- Keeps the copper wires of a small high-speed motor off its iron core.
- The core is 40 mm long and has 12 round slots of 6.3 mm, each with a narrow slit toward the bore. One liner per slot: 2,400 a year.
- Datum: the core's end faces. The wires turn to the next slot straight after leaving it; at most 1 mm may project at each end.
- The motor runs from an inverter on a 200 V supply.
- Torque depends on the copper that fits, so the slot's area is precious.
- Wires are drawn in by hand over sharp sheet edges, then varnished and baked.

Thin, tough and heat-proof are the three needs, and aramid paper meets them. It is wound into a tube, which needs no tool beyond a mandrel and suits a round slot.

The wall is 0.2 mm. That leaves a 5.9 mm bore, or (5.9 / 6.3)² = 88% of the slot for the winding; a wall of 0.4 mm would leave 76%. The outside is the slot's own 6.3 mm, so the tube lies against the iron, bridges the slit and is fixed there by the varnish.

At 41 mm it is 1 mm longer than the core. The 0.5 mm cuff at each end keeps the wires off the edge of the last sheet, where they bend and would be cut first. So short a cuff gives little creepage, so the end turns need tape as well.

CAD program (build123d, mm):

```python
"""Slot liner. Its cuffs keep the end turns off the iron."""

from build123d import *

ADD = Mode.ADD
motor_l = 40
slot_d = 6.3
liner_t = 0.2
liner_cuff = 0.5


class C(float):
    """A chamfer of 45 degrees, where a sketch's corner would name its radius."""


def outline(points):
    """A sketch through corners (u, v); (u, v, radius) is rounded, and (u, v, C(size)) chamfered."""
    with BuildSketch() as sketch:
        Polygon(*[p[:2] for p in points], align=None)
        for bevelled, amount in sorted({(isinstance(p[2], C), p[2]) for p in points if len(p) > 2}):
            corners = [Vector(*p[:2]) for p in points if p[2:] == (amount,) and isinstance(p[2], C) == bevelled]
            (chamfer if bevelled else fillet)([v for v in sketch.vertices() if Vector(v) in corners], amount)
    return sketch.sketch


def turned(profile, mode=ADD):
    """Revolves corners (r, z) about the z axis."""
    revolve(Plane.XZ * outline(profile), Axis.Z, mode=mode)


def bush(outside, inside, z, mode=ADD):
    turned([(inside / 2, z[0]), (outside / 2, z[0]), (outside / 2, z[1]), (inside / 2, z[1])], mode)


with BuildPart() as part:
    bush(slot_d, slot_d - 2 * liner_t, (-liner_cuff, motor_l + liner_cuff))

result = part.part
```
